This is the room-side housing half of a battery drive that pulls a blind's chain indoors. 60,000 a year. Datum in mm: wheel axis, y toward the flat end, z from the back.

- Rear shell: rim at z 1.8, nose R22.5, end y 157.5; 2.2 mm screws at (±16.3, 55), (±16.3, 147.2), (0, -17); 27.6 mm wide channel through the flat end, up to z 4.85.
- Gearbox: face z 22, 12 mm boss on the axis, 5 mm pin caps at (6.8, 12.7), (9.6, 25) up to z 25.5, M2.5 screws at (±15.4, -1), (±15.4, 14.5); 65 N chain pull toward -y.
- Wheel: 28 mm diameter, z 26.2 to 35.2; beads must stay in it.
- Sliding cover: seam y 39.2; 3.4 mm toes at x ±16.3 reach y 45.6; clicks shut at y 36; 4.5 mm wide window in its nose, z 25.4 to 27.8.
- Board: front face z 29.2, screws at (±16.3, 108) and the rear pair above.
- Battery: two 18.5 mm cells side by side, axes at z 13.7, y 76.3 to 143.3.
- Button piece: 11 mm caps at y 102.9, 119.2, 135.5; 2 mm holes at (-11.8, 111.1), (-11.8, 127.4).
- Light y 149.5; USB-C x 8.3, z 30.8; reset x 16.6, z 29.9.

One piece has to join gearbox, board, buttons and cover, so I mould it in ABS, 1.8 mm thick outside and 1.6 mm in the deck and shelf, drafted 0.75 degrees.

The deck lies directly on the gearbox face, from z 22 to 23.6. A 12.3 mm hole locates the gearbox boss, and four screws carry the chain pull. From the deck rises a guide wall of 14.5 mm inside radius, 0.5 mm outside the wheel, which stops beads climbing out.

The cover's toes enter two windows under the seam, and a lug at the nose holds its other end down. The click comes from an 8 mm wide tongue, slit free in the shelf, with a gentle flank for closing and a steeper one for holding.

Bosses with 1.75 mm pilots take the thread-forming screws. Two 1.8 mm pegs pass through the button piece and are heat staked. The port and the nose lug each need a mould slide. Most hidden corners in deck and shelf are rounded 0.8 mm.

CAD program (FreeCAD, mm):

```python
"""Front shell."""

import FreeCAD as App
import Part
from FreeCAD import Vector
from math import asin, atan2, cos, degrees, radians, sin, sqrt, tan

LENGTH, WIDTH, DEPTH = 180, 45, 38
NOSE = WIDTH / 2
END = LENGTH - NOSE
WALL = 1.8
THIN = 1.6
DRAFT = 0.75
INSIDE_R, ROOT_R = THIN / 2, THIN / 4  # inside corners between walls, and at the roots of ribs
SHUT_OFF = 3.5  # lean of the edges along which a mould's halves shut on each other
CROWN_W, CROWN_H, END_R = 3.5, 1.5, 1
RIM = 1.8  # joint between the shells
CEILING = DEPTH - WALL
SEAM_Y = 39.2
ARCH_HALF = 19.2
ARCH_RISE = 6.6
ARCH_BLEND = 3
LEDGE_Z, SKIRT_Z, BAY_END = 21.5, 30, 28.5
DECK_Z, SHELF_Z, SEAT, LEDGE_R = 23.6, 34.2, 20.15, 0.3  # wheel bay
GUIDE_R = 14.6  # wall that keeps the beads in the wheel
RECESS_W, RECESS_FLOOR_W, RECESS_DEEP = 17.5, 14, 1
RECESS_Z = DEPTH - RECESS_DEEP
BUTTON_HOLE = 11.9
BUTTON_PITCH = 16.3
BUTTON_YS = [END - 22 - k * BUTTON_PITCH for k in range(3)]  # close, stop, open
LED_Y, LED_D = END - 8, 1.5
USB_X, RESET_X = 8.3, 16.6
COVER_Z = 36
TOE_X = 16.3
TOE_W = 3.4
TOE_YS = (37.5, 45.6)
LUG_W, LUG_ZS = 4, (25.6, 27.6)
DETENT_XS, DETENT_Y, DETENT_W, DETENT_BITE, DETENT_TIP = (-10, 5), 36, 8, 0.75, 0.3
DETENT_FLANKS = (40, 55)  # the cover goes on with 5 N and off with 9 N
PILOT = 1.75
BOSS_D = 5
POST_X, POST_YS, BOARD_SCREW_Y = 16.3, (55, 147.2), 108
POSTS = [(s * POST_X, y) for y in POST_YS for s in (-1, 1)]
BOARD_SCREWS = [(s * POST_X, BOARD_SCREW_Y) for s in (-1, 1)]
TIP_SCREW = (0, -17)
TIP_HOLE_Z = 14
LIP_Z = 4
CHANNEL_HALF = 12.2
CHANNEL_Z = 2.6
HUMP_HALF = CHANNEL_HALF + THIN
PAWL_BITE = 1
NOTCH_Z = CHANNEL_Z + PAWL_BITE + 0.15
RATCHET_Z = NOTCH_Z + 1.1
WORM_M, WORM_R, WORM_WHEEL_TEETH = 0.4, 3.2, 32
SPUR_M = 0.6
PINION_TEETH = 12
MIDDLE_TEETH = 30
OUTPUT_TEETH = 36
WORM_WHEEL_R = WORM_M * WORM_WHEEL_TEETH / 2
MIDDLE_X, FIRST_X = 6.8, WORM_R + WORM_WHEEL_R
MIDDLE = (MIDDLE_X, sqrt((SPUR_M * (PINION_TEETH + OUTPUT_TEETH) / 2) ** 2 - MIDDLE_X**2))
FIRST = (FIRST_X, MIDDLE[1] + sqrt((SPUR_M * (PINION_TEETH + MIDDLE_TEETH) / 2) ** 2 - (FIRST_X - MIDDLE_X) ** 2))
CASE_TOP = DECK_Z - THIN
CASE_SCREW_X = 15.4
BUSH_BOSS_D = 12
DECK_SCREWS = [(s * CASE_SCREW_X, y) for y in (-1, 14.5) for s in (-1, 1)]
PIN_CAP_D, PIN_CAP_Z = 5, 25.5
CELL_D, PACK_Y, PACK_L, PACK_Z = 18.5, 76.3, 67, 13.7
PACK_SEAT_Y = 78.8
BOARD_REST_Y = 86
BOARD_Z = 28
BOARD_T = 1.2
BOARD_HALF = 19.7
BOARD_TOP = BOARD_Z + BOARD_T
USB_H = 3.26
RESET_H = 1.35
STRIP_ZS = (33.65, 34.75)
SPINE_X = -11.8
STAKES = [(SPINE_X, y - BUTTON_PITCH / 2) for y in BUTTON_YS[:2]]
STAKE_D, STAKE_HEAD_D, STAKE_HEAD_H = 1.8, 3.2, 0.8


def pad(xs, ys, z0, z1, draft=0):
    """A rectangular pad or pocket between two x and two y, from z0 up or down to z1; it narrows by the draft on the way."""
    inset = abs(z1 - z0) * tan(radians(draft))
    low, high = (0, inset) if z0 < z1 else (inset, 0)
    # A wedge tapers along y, so it is made lying down and then stood up
    wedge = Part.makeWedge(
        xs[0] + low, min(z0, z1), -ys[1] + low, -ys[1] + high, xs[0] + high,
        xs[1] - low, max(z0, z1), -ys[0] - low, -ys[0] - high, xs[1] - high,
    )
    return wedge.rotated(Vector(0, 0, 0), Vector(1, 0, 0), 90)


def pegs(points, d, z0, z1, draft=0):
    """Round bosses or holes, d across at z0."""
    height, low = abs(z1 - z0), min(z0, z1)
    if not draft:
        return [Part.makeCylinder(d / 2, height, Vector(x, y, low)) for x, y in points]
    end = d / 2 - height * tan(radians(draft))
    bottom, top = (d / 2, end) if z0 < z1 else (end, d / 2)
    return [Part.makeCone(bottom, top, height, Vector(x, y, low)) for x, y in points]


def across(profile, xs):
    """Extrudes a profile of (y, z) between two x."""
    points = [Vector(xs[0], y, z) for y, z in profile]
    return Part.Face(Part.makePolygon(points + points[:1])).extrude(Vector(xs[1] - xs[0], 0, 0))


def slot(length, height, x, y, z, depth):
    """A slot along x about a point, extruded along y."""
    half, r = (length - height) / 2, height / 2
    a, b = Vector(x - half, y, z - r), Vector(x + half, y, z - r)
    c, d = Vector(x + half, y, z + r), Vector(x - half, y, z + r)
    outline = [
        Part.LineSegment(a, b),
        Part.Arc(b, Vector(x + half + r, y, z), c),
        Part.LineSegment(c, d),
        Part.Arc(d, Vector(x - half - r, y, z), a),
    ]
    return Part.Face(Part.Wire([g.toShape() for g in outline])).extrude(Vector(0, depth, 0))


def level_edges(shape, z):
    return [e for e in shape.Edges if all(abs(p.z - z) < 0.001 for p in [v.Point for v in e.Vertexes] + [e.CenterOfMass])]


def inside_edges(shape, *zs):
    """The inside corners at these heights."""
    up = Vector(0, 0, 0.05)

    def is_inside(edge):
        # Three of the four quarters round an inside corner are solid
        t = (edge.FirstParameter + edge.LastParameter) / 2
        middle, side = edge.valueAt(t), edge.tangentAt(t).cross(up)
        quarters = [middle + side + up, middle + side - up, middle - side + up, middle - side - up]
        return sum(shape.isInside(p, 1e-6, False) for p in quarters) == 3

    return [e for z in zs for e in level_edges(shape, z) if is_inside(e)]


def both(x0, x1):
    return (-x1, -x0), (x0, x1)


def about(middle, width):
    return middle - width / 2, middle + width / 2


def bullet(half, end, z):
    """The body's plan: a half round at the wheel, straight sides to y = end."""
    sides = Part.makePolygon([Vector(half, 0, z), Vector(half, end, z), Vector(-half, end, z), Vector(-half, 0, z)])
    nose = Part.Arc(Vector(-half, 0, z), Vector(0, -half, z), Vector(half, 0, z))
    return Part.Wire(sides.Edges + [nose.toShape()])


def crowned(half, z0, draft, end):
    """The outer form: drafted sides under a flat front with a shallow round edge."""
    edge = half - (DEPTH - CROWN_H - z0) * tan(radians(draft))
    crown_r = (CROWN_W**2 + CROWN_H**2) / (2 * CROWN_H)
    turn = asin(CROWN_W / crown_r)
    start, stop = Vector(edge - CROWN_W, 0, DEPTH), Vector(edge, 0, DEPTH - CROWN_H)
    middle = start + Vector(crown_r * sin(turn / 2), 0, -crown_r * (1 - cos(turn / 2)))
    lines = Part.makePolygon([stop, Vector(half, 0, z0), Vector(0, 0, z0), Vector(0, 0, DEPTH), start])
    side = Part.Face(Part.Wire([Part.Arc(start, middle, stop).toShape()] + lines.Edges))
    nose = side.revolve(Vector(0, 0, 0), Vector(0, 0, -1), 180)
    right = side.extrude(Vector(0, end, 0))
    left = right.mirror(Vector(0, 0, 0), Vector(1, 0, 0))
    return nose.fuse([right, left]).removeSplitter()


def button_recess(more=0):
    """The sunk field round the buttons; with more, the wall under it."""
    floor, slope = RECESS_FLOOR_W / 2 + more / 4, (RECESS_W - RECESS_FLOOR_W) / 2 / RECESS_DEEP
    z = RECESS_Z - more
    recess = Part.makeLoft([bullet(floor, LENGTH / 2, z), bullet(floor + 2 * slope, LENGTH / 2, z + 2)], True, True)
    return recess.translated(Vector(0, BUTTON_YS[-1], 0))


def skin():
    lean = tan(radians(DRAFT))
    top = DEPTH + 1
    beyond = across([(END + lean, RIM - 1), (LENGTH, RIM - 1), (LENGTH, top), (END - (top - RIM) * lean, top)], (-WIDTH, WIDTH))
    body = crowned(NOSE, RIM, DRAFT, END + 1).cut(beyond)
    flat_end = max(body.Faces, key=lambda f: f.CenterOfMass.y)
    return body.makeFillet(END_R, [e for e in flat_end.Edges if e.CenterOfMass.z > RIM + 1])


def seam_room(more=0):
    """The cover's side of the seam, which leans on its way down the sides."""
    y, far = SEAM_Y + more + 0.1, 40
    top, low = DEPTH + 1, SKIRT_Z - more
    height = top - low
    inset = height * tan(radians(SHUT_OFF))
    up = Vector(0, 0, 1)
    arch_r = (ARCH_HALF**2 + ARCH_RISE**2) / (2 * ARCH_RISE)
    arch_y = y + ARCH_RISE - arch_r
    # Centre of the blend between arch and straight, and the angle that it turns through
    blend_y = y + ARCH_BLEND
    blend_x = sqrt((arch_r + ARCH_BLEND) ** 2 - (blend_y - arch_y) ** 2)
    turn = degrees(atan2(blend_x, blend_y - arch_y))

    arch = Part.makeCone(arch_r - inset, arch_r, height, Vector(0, arch_y, low), up, 2 * turn)
    arch = arch.rotated(Vector(0, arch_y, low), up, 90 - turn)
    plan = Part.makePolygon([
        Vector(-blend_x, -far, low),
        Vector(blend_x, -far, low),
        Vector(blend_x, blend_y, low),
        Vector(0, arch_y, low),
        Vector(-blend_x, blend_y, low),
        Vector(-blend_x, -far, low),
    ])
    middle = Part.Face(plan).extrude(Vector(0, 0, height))
    middle = middle.cut([Part.makeCone(ARCH_BLEND + inset, ARCH_BLEND, height, Vector(s * blend_x, blend_y, low)) for s in (-1, 1)])
    straight = [(-far, low), (y - inset, low), (y, top), (-far, top)]
    return middle.fuse([arch] + [across(straight, xs) for xs in both(blend_x, far)]).removeSplitter()


def cover_room(more=0):
    """What the cover and the wheel take out of the body; with more, the walls round it too."""
    top, far = DEPTH + 1, 40
    room = seam_room(more)
    room = room.cut(pad((more - SEAT, SEAT - more), (-2 * far, 2 * far), SKIRT_Z - more, SHELF_Z - more, DRAFT))
    room = room.fuse(pad((-far, far), (-far, BAY_END + more + 0.2), top, LEDGE_Z - more, DRAFT)).removeSplitter()
    deck = Part.Face(bullet(SEAT - more, far, LEDGE_Z - more)).extrude(Vector(0, 0, DECK_Z - LEDGE_Z))
    return room.cut(deck).removeSplitter()


def shell_room():
    """The inside of the front shell."""
    half, end, height = NOSE - WALL, END - WALL, CEILING - RIM
    nose = Part.makeCone(half, half - height * tan(radians(DRAFT)), height, Vector(0, 0, RIM), Vector(0, 0, 1), 180)
    nose = nose.rotated(Vector(0, 0, 0), Vector(0, 0, 1), 180)
    room = pad((-half, half), (-half, end), RIM, CEILING, DRAFT)
    room = room.common(Part.makeBox(WIDTH, LENGTH, DEPTH + 1, Vector(-NOSE, 0, 0)))
    room = room.fuse(nose).removeSplitter()
    room = room.makeChamfer(0.9, level_edges(room, CEILING))
    return room.cut(cover_room(THIN)).cut(button_recess(WALL)).removeSplitter()


def ports():
    """Opening for a USB-C plug, with room for its grip, and the pin hole for the reset button beside it."""
    usb_z, deep = BOARD_TOP + USB_H / 2, 0.85
    grip = Part.makeBox(12.4, deep, 6.6, Vector(USB_X - 12.4 / 2, END - deep, usb_z - 6.6 / 2))
    grip = grip.makeFillet(2.6, [e for e in grip.Edges if e.BoundBox.YLength > deep / 2])
    return [
        slot(9.4, 3.7, USB_X, END, usb_z, -(WALL + 0.8)),
        slot(2.8, 1.6, RESET_X, END, BOARD_TOP + RESET_H / 2, -(WALL + 0.8)),
        grip,
    ]


def hump_notch():
    """The flat end's notch, which the channel of the rear shell fills."""
    return pad(about(0, 2 * HUMP_HALF + 0.6), (END - 3, 2 * END), RIM, RATCHET_Z + 0.1, SHUT_OFF)


def toe_windows():
    """Openings under the seam, through which the cover's toes reach behind the front."""
    seam = seam_room()
    return [pad(xs, (SEAM_Y - 1, TOE_YS[1] + 1.5), SHELF_Z - THIN, CEILING).cut(seam) for xs in both(*about(TOE_X, TOE_W + 0.5))]


def detent_flanks(z):
    """Where the detent's flanks lie at a height: the gentle one, then the steep one that holds the cover shut."""
    return [(DETENT_Y + s * (DETENT_TIP + (COVER_Z + DETENT_BITE - z) / tan(radians(angle))), z) for s, angle in zip((-1, 1), DETENT_FLANKS)]


def pack_room(play):
    return slot(2 * (CELL_D + play), CELL_D + 2 * play, 0, PACK_Y, PACK_Z, PACK_L)


staked = True  # as assembled; the mould is made with False, for straight pegs that pass through the button piece

shell = skin()
shell = shell.cut(cover_room()).cut(button_recess()).removeSplitter()
shell = shell.cut(shell_room()).removeSplitter()
# Round corners in the steps of deck and shelf; the one beside the cover's rim is smaller
shell = shell.makeFillet(INSIDE_R, inside_edges(shell, LEDGE_Z - THIN, CASE_TOP, SKIRT_Z - THIN, SHELF_Z - THIN))
shell = shell.makeFillet(LEDGE_R, [e for e in inside_edges(shell, LEDGE_Z) if e.Length > WALL * 2])
shell = shell.cut(pegs([(0, y) for y in BUTTON_YS], BUTTON_HOLE, STRIP_ZS[0], DEPTH))
shell = shell.cut(pegs([(0, LED_Y)], LED_D, STRIP_ZS[0], DEPTH))
shell = shell.cut(hump_notch())

# Wheel deck: pilot of the gear case, screw holes, chain guide and room for the caps over the gear pins
shell = shell.cut(pegs([(0, 0)], BUSH_BOSS_D + 0.3, CASE_TOP, DECK_Z))
shell = shell.cut(pegs(DECK_SCREWS, 2.7, CASE_TOP, DECK_Z))
guide = pegs([(0, 0)], 2 * (GUIDE_R + THIN), DECK_Z, SHELF_Z, DRAFT)[0]
guide = guide.cut(pegs([(0, 0)], 2 * (GUIDE_R - 0.1), DECK_Z, SHELF_Z, -DRAFT)[0])
guide = guide.common(pad(about(0, WIDTH), (2.6, 2.6 + WIDTH), DECK_Z, SHELF_Z, DRAFT))
shell = shell.fuse(guide).removeSplitter()
shell = shell.makeFillet(INSIDE_R, inside_edges(shell, DECK_Z))
shell = shell.cut(pegs([FIRST, MIDDLE], PIN_CAP_D + 0.5, CASE_TOP, PIN_CAP_Z + 0.3, 2))

# Post between the chain's strands: it takes the tip screw, and its lug holds the cover down
shell = shell.fuse(pegs([TIP_SCREW], BOSS_D + 0.3, CASE_TOP, LIP_Z, 0.5))
shell = shell.fuse(pad(about(0, 3), (-NOSE + 1, TIP_SCREW[1]), CASE_TOP - 1.5, LIP_Z + 0.3, 0.5))
shell = shell.fuse(pegs([TIP_SCREW], BOSS_D - 0.2, DECK_Z, LUG_ZS[1], 1))
lug = across([(TIP_SCREW[1], LUG_ZS[0]), (-21.2, LUG_ZS[0]), (-21.7, LUG_ZS[0] + 0.5), (-21.7, LUG_ZS[1]), (TIP_SCREW[1], LUG_ZS[1])], about(0, LUG_W))
shell = shell.fuse(lug).removeSplitter()
shell = shell.cut(pegs([TIP_SCREW], 2.6, LUG_ZS[1], TIP_HOLE_Z, 0.75))
shell = shell.cut(pegs([TIP_SCREW], PILOT, LIP_Z, TIP_HOLE_Z, 0.5))

# Windows for the cover's toes, and the sprung detent in the shelf
shell = shell.cut(toe_windows())
slit_z = SHELF_Z - THIN - INSIDE_R
slit = pad((DETENT_XS[0], DETENT_XS[1] + 1.2), about(DETENT_Y, DETENT_W + 2.4), slit_z, SHELF_Z)
slit = slit.cut(pad(DETENT_XS, about(DETENT_Y, DETENT_W), slit_z, SHELF_Z))
shell = shell.cut(slit)
foot, tip = detent_flanks(COVER_Z - 0.4), detent_flanks(COVER_Z + DETENT_BITE)
detent = across([(foot[0][0], SHELF_Z), foot[0], *tip, foot[1], (foot[1][0], SHELF_Z)], (DETENT_XS[1] - 2.5, DETENT_XS[1]))
shell = shell.fuse(detent).removeSplitter()

# Seat for the battery's end, and rests for the board's
pack = pack_room(0.3)
seat = [pad(xs, about(PACK_SEAT_Y, 1.4), CEILING, PACK_Z + 5, 0.5).cut(pack) for xs in both(7.5, NOSE - WALL + 0.3)]
rests = [pad(xs, about(BOARD_REST_Y, 1.1), CEILING, BOARD_TOP, 0.5) for xs in both(BOARD_HALF - 2.5, NOSE - WALL + 0.3)]
shell = shell.fuse(seat + rests).removeSplitter()

# Bosses for the rear shell and the board, and the pegs that are staked over the button strip
for points, z in ((POSTS[:2], BOARD_Z), (POSTS[2:] + BOARD_SCREWS, BOARD_TOP)):
    shell = shell.fuse(pegs(points, BOSS_D, CEILING, z, DRAFT)).removeSplitter()
    shell = shell.cut(pegs(points, PILOT, z, CEILING + 0.4, 0.5))
shell = shell.makeFillet(ROOT_R, [e for e in level_edges(shell, CEILING) if len(e.Vertexes) == 1])
shell = shell.fuse(pegs(STAKES, 3.4, CEILING, STRIP_ZS[1]))
shell = shell.fuse(pegs(STAKES, STAKE_D, STRIP_ZS[1], STRIP_ZS[0]))
if staked:
    shell = shell.fuse(pegs(STAKES, STAKE_HEAD_D, STRIP_ZS[0], STRIP_ZS[0] - STAKE_HEAD_H))
else:
    shell = shell.fuse(pegs(STAKES, STAKE_D, STRIP_ZS[0], STRIP_ZS[0] - STAKE_HEAD_H * (STAKE_HEAD_D / STAKE_D) ** 2))
shell = shell.removeSplitter()
shell = shell.cut(ports())

result = shell
Part.show(result)
```
